In a cable-stripping machine, cut sleeves and braid drop from a head above the clamp's screw drive. This cover keeps them off the drive and sends them into an opening to its right. Datum: x from the head's axis, z from the bed, y from the clamp block's rear face.

- Drive: up to 71 mm high, within x = ±33. Two motor plugs leave it to the left at y = 227 and 250, z = 36, and are pulled by hand.
- Right side: an existing wall, outer face at x = 38, 66.6 mm high; the opening begins there.
- Length to cover: y = 6 to 314. A separate plate closes the rear end.
- Head: axis at z = 202, sweeping a radius of 85 mm.
- Left side: free to x = -108.
- For service it must come out to the left, with head and drive in place.
- Scrap: sleeves to 45 x 200 mm, and abrasive copper braid.
- 150 machines a year, one each.

The scrap has only one way to go, to the right, so the cover is a lean-to: a wall on the left and a single roof falling at 30 degrees. Sleeves slide off it as long as friction stays below tan 30° = 0.58. The roof passes 96 mm from the head's axis, 11 mm clear of what the head sweeps.

It is laser-cut from 1.52 mm stainless sheet and folded twice, the foot first and then the ridge. Left bare, it has no coating for braid to scratch off.

The eave rests on the low wall and overhangs it by 3 mm, so scrap drops past the joint. Only the left foot is screwed down, by three M4 screws. Once they are out, the cover is lifted 12 mm; its eave then stands 77 mm high and passes over the 71 mm drive to the left.

A notch 72 mm long and 68 mm high in the left wall lets the motor's plugs out, with room for fingers. The foot stops ahead of it. The laser leaves sharp edges, yet fingers reach through the notch and hands lift the cover out: so all cut edges are broken by 0.3 mm on both faces after cutting, before the sheet is folded.

The part in CadQuery (millimetres):

```python
"""Scrap deflector. x and z are the brief's; y is 176 more, so the clamp block's rear face lies at y = 176."""

import math
import cadquery as cq

SHEET = 1.52
BEND_R = 1.6
EDGE_BREAK = 0.3  # off the cut edges, which hands meet
DROP_X0 = -62
DEFLECTOR_X, DEFLECTOR_WALL, DEFLECTOR_SLOPE, DEFLECTOR_Y0, DEFLECTOR_Y1 = 38, 67.5, 30, 182, 490  # one slope, 50 clear of the lip of the opening from which the head drops its scrap
DEFLECTOR_FOOT, PLUG_NOTCH = 20, (380, 452, 68)  # the clamp motor's plugs stand out through the notch, with room for two fingers: from, to, high
DEFLECTOR_EAVE = 3
DEFLECTOR_SCREWS = [(DROP_X0 - 12, y) for y in (210, 290, 370)]

EAVE_X = DEFLECTOR_X - SHEET


def under_roof(x):
    return DEFLECTOR_WALL + (EAVE_X - x) * math.tan(math.radians(DEFLECTOR_SLOPE))


def bend(body, inside, outside, y):
    """Rounds a fold of the sheet, given its inside and outside corners (x, z) and the middle of its length."""
    for (x, z), radius in ((inside, BEND_R), (outside, BEND_R + SHEET)):
        body = body.edges(cq.selectors.NearestToPointSelector((x, y, z))).fillet(radius)
    return body


def break_edges(sheet):
    """Chamfers every cut edge on both faces of the sheet. Only cut faces have edges that run through its thickness."""

    def runs_through(edge):
        return abs(edge.Length() - SHEET) < 0.01

    cut_faces = [face for face in sheet.faces().vals() if any(runs_through(edge) for edge in face.Edges())]
    rims = [edge for face in cut_faces for edge in face.Edges() if not runs_through(edge)]
    return sheet.newObject(rims).chamfer(EDGE_BREAK)


toe, eave, (y0, y1, high) = DROP_X0 - DEFLECTOR_FOOT, DEFLECTOR_X + DEFLECTOR_EAVE, PLUG_NOTCH
slope = math.radians(DEFLECTOR_SLOPE)
back = DROP_X0 - SHEET
under_ridge = (DROP_X0, under_roof(DROP_X0))
ridge = (back, under_roof(back) + SHEET / math.cos(slope))

# wall and sloping roof
roof = (
    cq.Workplane("XZ", origin=(0, DEFLECTOR_Y1, 0))
    .polyline([
        (DROP_X0, 0),
        under_ridge,
        (eave, under_roof(eave)),
        (eave + SHEET * math.sin(slope), under_roof(eave) + SHEET * math.cos(slope)),
        ridge,
        (back, 0),
    ])
    .close()
    .extrude(DEFLECTOR_Y1 - DEFLECTOR_Y0)
)
roof = bend(roof, under_ridge, ridge, (DEFLECTOR_Y0 + DEFLECTOR_Y1) / 2)

# plug notch
notch = (
    cq.Workplane("YZ", origin=(back, (y0 + y1) / 2, 0))
    .rect(y1 - y0, 2 * high)
    .extrude(SHEET)
    .edges("|X")
    .fillet(8)
)
roof = roof.cut(notch)

# foot, as far as the notch
foot = cq.Workplane("XY", origin=(toe, DEFLECTOR_Y0, 0)).box(
    DEFLECTOR_FOOT, y0 - DEFLECTOR_Y0, SHEET, centered=False
)
roof = bend(roof.union(foot), (back, SHEET), (DROP_X0, 0), (DEFLECTOR_Y0 + y0) / 2)

# screw holes
roof = roof.cut(cq.Workplane("XY").pushPoints(DEFLECTOR_SCREWS).circle(5 / 2).extrude(SHEET))

# broken edges
roof = break_edges(roof)

result = roof
```
